We need the fixed support for the lower end of a gear pin in a small servo. The pin is a hardened 3 mm m6 dowel (3.002 to 3.008 mm) and must not turn or lift in it. The support itself sits in a glass-filled nylon deck, in a boss 7.6 mm across.

Take the floor of its seat as z = 0. The boss ends at z = 2.8 mm, and the pin also starts from z = 0. A steel gear turns on the pin at up to 300 rpm, with its lower face at z = 3.1 mm; it must rub on your part and not on the nylon. At stall the pin pushes sideways with 360 N. There is grease, and the range is -10 to 50 °C. Quantity: 30,000 a year.

On bare nylon the 3 mm pin would press with 360 / (3 × 2.8) = 43 MPa. A bush 5.04 mm across brings that down to about 32 MPa, over the 2.2 mm between its lower chamfer and the 0.3 mm lead-in of the seat, and still leaves 1.3 mm of nylon round it in the boss.

I turn it from C360 brass bar, which cuts freely and makes a good rubbing face under a steel gear. The bore is reamed to between 2.994 and 3.000 mm (K6), so the m6 pin is 0.002 to 0.014 mm larger and is held by its press fit. A common H7 reamer won't do: its hole may measure 3.010 mm, and the pin could then be loose. The outside is 0.04 mm over its 5 mm hole and knurled, so that it bites into the plastic.

The length of 3 mm lets the bush stand 0.2 mm above the boss, and the gear meets brass first, with 0.1 mm of clearance. Chamfers of 0.3 mm at both ends guide the pin and the bush in, so it can go in either way up.

CAD program (OpenSCAD, mm):

```openscad
// Large deck bush.

$fn = 96;

PIN_D = [2, 2, 3];
BUSH_D = 5;
BUSH_L = 3;
BUSH_GRIP = 0.04;
BUSH_CHAMFER = 0.3;
GEAR_CHAMFER = 0.15;

// Half section (r, z) of a ring with broken edges.
function ring_profile(bore, outside, width, edge = GEAR_CHAMFER) =
    let (a = bore / 2, b = outside / 2)
    [
        [a + edge, 0], [b - edge, 0],
        [b, edge], [b, width - edge],
        [b - edge, width], [a + edge, width],
        [a, width - edge], [a, edge]
    ];

module turned(profile) {
    rotate_extrude()
        polygon(profile);
}

bore = PIN_D[2];

turned(ring_profile(bore, BUSH_D + BUSH_GRIP, BUSH_L, BUSH_CHAMFER));
```
